- Keeps rain and dust out of a small servo's pocket in a prosthetic knee, between an aluminium body and a plastic hood.
- Datum: the upper end of the pocket, on its centre line.
- Pocket mouth: 33.5 mm long. The upper 17 mm are 8.2 mm wide and lie 0.1 mm off the centre line, the lower 16.5 mm are 12 mm wide, with 3.2 mm corners.
- The body is 16 mm wide. The hood's rim reaches 2 mm past each end of the pocket.
- When closed, the hood stops against the servo and leaves a gap of 1.3 mm.
- Two M2 screws pass through the gap, 15.5 mm below the datum and 6.1 mm to each side.
- No pressure, only splashes; -10 to 45 °C, with a damper beside it that can reach 85 °C. The hood is opened for repairs.
- 150 a year.

The hood's stop fixes the gap, so thickness is the real choice. Foam of 2 mm squeezed to 1.3 mm gives up 35 percent. That takes up the roughness of a plastic rim, and two M2 screws can still pull it down. A solid rubber sheet would need far more force. The foam itself matters too: it must be closed-cell silicone. Open cells would let rain soak through, neoprene foam gives off hydrogen chloride under a laser, and silicone bears the damper's 85 °C.

The outline fills the whole face, 16 by 37.5 mm, with the pocket cut out of it. This leaves a 2 mm band beside the wide part. The two 2.2 mm screw holes sit beside the narrow part, where there is more foam, though only about 0.8 mm remains on each side of them.

A laser cuts such thin webs without dragging them, and needs no die for 150 pieces. The gasket is stuck to the body, so it stays put when the hood comes off. Common tape hardly holds on silicone, so the foam must be bought with a silicone adhesive on its back.

CAD program (build123d, mm):

```python
"""Hood gasket. y points up the pocket, and the origin lies 10.5 mm above the brief's datum."""

from build123d import *

GASKET_T = 2
EYE_W = 16
SERVO = (8, 23.5, 17)
POCKET_ENDS, POCKET_R, POCKET_PLAY, COUPLING_ROOM = (-10.5, -44), 3.2, 0.2, (12, 16.5)
HOOD_RIM = 2
HOOD_SCREWS = [(6.1, -26), (-6.1, -26)]
HOOD_HOLE = 2.2
POCKET_MIDDLE, POCKET_L = sum(POCKET_ENDS) / 2, POCKET_ENDS[0] - POCKET_ENDS[1]


def pocket_outline():
    """The pocket's mouth: the narrow part for the servo, and the wide one for the coupling that it turns."""
    with BuildSketch() as pocket:
        with Locations((POCKET_PLAY / 2, POCKET_MIDDLE)):
            RectangleRounded(SERVO[0] + POCKET_PLAY, POCKET_L, POCKET_R)
        with Locations((0, POCKET_ENDS[1] + COUPLING_ROOM[1] / 2)):
            RectangleRounded(*COUPLING_ROOM, POCKET_R)
    return pocket.sketch


with BuildPart() as gasket:
    with BuildSketch():
        with Locations((0, POCKET_MIDDLE)):
            RectangleRounded(EYE_W, POCKET_L + 2 * HOOD_RIM, 1)
        add(pocket_outline(), mode=Mode.SUBTRACT)
        with Locations(*HOOD_SCREWS):
            Circle(HOOD_HOLE / 2, mode=Mode.SUBTRACT)
    extrude(amount=GASKET_T)

result = gasket.part
```
